- Design the latch that keeps a cable clamp's springs closed until a lever trips it.
- Datum: its fixed 2.5 mm axle. "In" is toward the block's middle.
- It turns between walls 16.4 mm apart.
- The spring's leg, 12.4 mm wide, comes from the outer side and ends in hard steel wings, 16 mm across. They arrive from above and must push the latch aside. Latched, their upper outer edge is 0.4 mm in and 12.5 mm up.
- The wings push up with about 250 x 23 / 21 = 270 N (cable force and its lever, over the wings' lever).
- A return spring's fork, with an 8.6 mm slot, presses down 6.5 mm in and 6.2 mm up. A fixed bar, 8 mm in and 15 mm up, sets the rest position.
- To release, an 8 mm wide finger pushes outward from 21 mm up, turning the latch 20°.
- Spring tips pass underneath: stay within 4 mm below the axle.
- Dry indoor air. 200,000 a year.

Two hooks have to hold 270 N and let go together, so I join them by a back plate into one clevis. It is 16 mm wide outside and 13 mm inside, and the spring's 12.4 mm leg passes between the hooks.

The wings push up 0.4 mm inward of the axle, which tends to tip plain hooks off. The hooks' undersides therefore rise 0.2 mm over their 1.6 mm depth. That tilts the force by 7°, its line passes outside the axle, and the load draws the hooks in. Ramps of about 46° on top let the arriving wings push them aside.

Each arm is 3.8 x 1.52 mm. With 135 N as much as 3.5 mm off its middle it sees 135 x 3.5 / 3.66 + 135 / 5.8 = 152 MPa.

An 8 mm horn on the back plate reaches 23 mm above the axle for the finger, and the fork presses on the shoulders beside it.

The part is blanked and folded from soft DC01, since the bend radius is only 0.8 mm. Case hardening then protects the hooks from the hard wings; zinc plating follows. Within four hours of plating the latches are baked for at least eight hours at about 200 °C, since hydrogen from the bath can otherwise crack hardened hooks that stay under load.

The part in build123d (millimetres):

```python
"""Latch pawl."""

from math import cos, radians, sin
from build123d import *

LEAF_W = 16
PAWL_T = 1.52
PAWL_R = 0.8
PAWL_BORE = 2.7
PAWL_CORNER = 0.3
PAWL_BACK, PAWL_FOOT, PAWL_SHOULDER, HORN_W, HORN_TOP = -8, -3.7, 6.1, 8, 23
PAWL_SIDE = [(PAWL_BACK, PAWL_FOOT), (1.6, PAWL_FOOT), (3.8, -1.5), (3.8, 17.8), (3, 17.8), (-1.6, 13), (-1.6, 12.35), (0, 12.55), (0, PAWL_SHOULDER),
             (PAWL_BACK, PAWL_SHOULDER)]
PAWL_RUNS = [(LEAF_W / 2 - PAWL_T - PAWL_R, 90, PAWL_R), (12, 0, 0)]


def side(x):
    return Plane.YZ.offset(x)


def leg(start, heading, runs, t):
    """The middle line of a bent strip."""
    with BuildLine() as line:
        for length, turn, radius in runs:
            if length:
                start = PolarLine(start, length, heading) @ 1
            if turn:
                start = JernArc(start, (cos(radians(heading)), sin(radians(heading))), radius + t / 2, turn) @ 1
                heading += turn
    return line.edges(), start


with BuildPart() as pawl:
    with BuildSketch():
        trace(leg((0, PAWL_BACK + PAWL_T / 2), 0, PAWL_RUNS, PAWL_T)[0], PAWL_T)
        mirror(about=Plane.YZ)
    extrude(amount=HORN_TOP, both=True)
    with BuildSketch(side(0)):
        Polygon(PAWL_SIDE, align=None)
        fillet(vertices().filter_by(lambda v: v.X > PAWL_BACK + 1), PAWL_CORNER)
        Circle(PAWL_BORE / 2, mode=Mode.SUBTRACT)
    extrude(amount=LEAF_W, both=True, mode=Mode.INTERSECT)
    with Locations((0, PAWL_BACK, 0)):
        Box(HORN_W, PAWL_T, HORN_TOP, align=(Align.CENTER, Align.MIN, Align.MIN))

result = pawl.part
```
